The base of the thumb on our artificial hand is bare metal and needs a soft, grippy cover, because held objects rest against it. The metal is a 15 mm round rod. Measured along it from the thumb's swing axis, the frame that it swings in reaches to 4.5 mm, and the fork for the next joint opens at 18.7 mm; both must stay free to move. That joint bends by up to 90 degrees toward the side where a groove for a cord is open from 7 mm on. Fully bent, the next link stands square to the rod, and its own 20 mm cover reaches back to 17 mm, from 5 mm off the rod's axis outward. On the same side the rod slopes away from 13 mm on, down to a flat 4.5 mm from its axis. A 2.5 mm slot also runs right through the rod, from its end at the swing axis to 12 mm. At 16.6 mm a 2 mm pin crosses the rod. It is only a push fit, and nothing else keeps it from working out, so the cover has to shut it in. Expect sweat, rain, soap and hand grease. The cover must not creep or turn when an object drags on it. We need ten a year.

A plain tube would do all of this but one thing: it wouldn't leave the next joint quite free. So the sleeve is a tube with its end cut back on one side. It runs from 6 to 18 mm along the rod: 1.5 mm clear of the frame, 0.7 mm short of the fork's opening, and 0.4 mm past the edge of the 2 mm pin, whose ends it therefore closes in. It also bridges the cord's groove, the slot and the slope.

A plain end at 18 mm would be 1 mm in the way of the next link's cover when that joint is fully bent. The end is therefore cut back to 16 mm on the groove's side, wherever it lies more than 5 mm to that side of the rod's axis, which leaves 1 mm between the two covers there. Beside the cut the end stays at 18 mm; the next link's cover is round, and so far from its middle it reaches back only to 18.5 mm, which leaves 0.5 mm. The 2 mm pin lies within 2.7 mm of the axis on that side, so its ends stay shut in.

The material is nitrile rubber of about Shore 50 A, which grips and stands grease and sweat. It is press-cured in a small mould, which suits ten a year.

The bore is 14.5 mm, 3% under the rod, so the sleeve is stretched on and hugs the metal. Stretch alone would let it creep under a dragging load, so it is bonded as well. Outside it is 18.5 mm, which gives a 2 mm wall: enough to yield round an edge without making the thumb's base bulky. The outer edges of both ends are rounded at 0.6 mm, so that they don't catch and peel. Only the cut-back edge stays square; it lies in the crook of the joint, between flanks that are bonded down.

The part in build123d (millimetres):

```python
"""Root sleeve."""

from collections import namedtuple
from math import radians, sin, tan
from build123d import *

Hinge = namedtuple("Hinge", "pin tongue slot nose shoulder arm rim arbor coil wire turns legs slant before after")
MIDDLE = Hinge(3, 9.4, 6.3, 6, 4.5, 3.7, 6, 7.6, 5.1, 0.7, 5, (11.5, 11.5), -6, (-9.6, -1), (9.4, -1.1))
THUMB_BASE = MIDDLE._replace(arm=6.4, rim=7, slant=0, before=(-10.4, 1.7), after=(10.5, 0.5))
Link = namedtuple("Link", "d length near far flats root opened bent lightening")  # the last: size and places of holes under the sleeve
RUBBER_EDGE = 0.6
SMALL_SLEEVE_D = 18.5
STRETCH = 0.5
INDEX_NOTCH_Z = 5
INDEX_NOTCH_R = 1.5
ROOT = Link(15, 27, None, THUMB_BASE, 15, 11, -7, 90, None)
ROOT_SLEEVE = (6, 11)  # bare lengths at each end, on the groove's side
FAR = 60  # a cut that goes right through


def blend(before, corner, after):
    """Start, middle and end of the arc that rounds a corner."""
    here, r = Vector(corner[:2]), corner[2]
    u, v = (Vector(before[:2]) - here).normalized(), (Vector(after[:2]) - here).normalized()
    half = radians(u.get_angle(v)) / 2
    return here + u * (r / tan(half)), here + (u + v).normalized() * (r / sin(half) - r), here + v * (r / tan(half))


def sketch(corners, plane=Plane.XY):
    ends = [blend(corners[i - 1], c, corners[(i + 1) % len(corners)]) if c[2:] and c[2] else (Vector(c[:2]),) for i, c in enumerate(corners)]
    with BuildSketch(plane) as outline:
        with BuildLine():
            for before, here in zip(ends[-1:] + ends, ends):
                if (here[0] - before[-1]).length > 1e-5:
                    Line(before[-1], here[0])
                if len(here) == 3:
                    ThreePointArc(*here)
        make_face()
    return outline.sketch


def box(u0, u1, v0, v1, r=0):
    return [(u0, v0, r), (u1, v0, r), (u1, v1, r), (u0, v1, r)]


def side(y=0):
    """The plane of x and z at y; it looks toward -y."""
    return Plane.XZ.offset(-y)


def sleeve_section(x0, x1, bore, d):
    return sketch([(x0, bore / 2), (x1, bore / 2), (x1, d / 2, RUBBER_EDGE), (x0, d / 2, RUBBER_EDGE)])


d = SMALL_SLEEVE_D
link = ROOT
bare = ROOT_SLEEVE
flank_l = 2  # the rest of the end runs on so far, over the pin's ends

end = link.length - bare[1]
with BuildPart() as part:
    revolve(sleeve_section(bare[0], end + flank_l, link.d - STRETCH, d), Axis.X)
    if flank_l:  # the next link's cover comes down into this cut when its joint is bent
        extrude(sketch(box(end, FAR, INDEX_NOTCH_Z, FAR, INDEX_NOTCH_R), side()), FAR, both=True, mode=Mode.SUBTRACT)

result = part.part
```
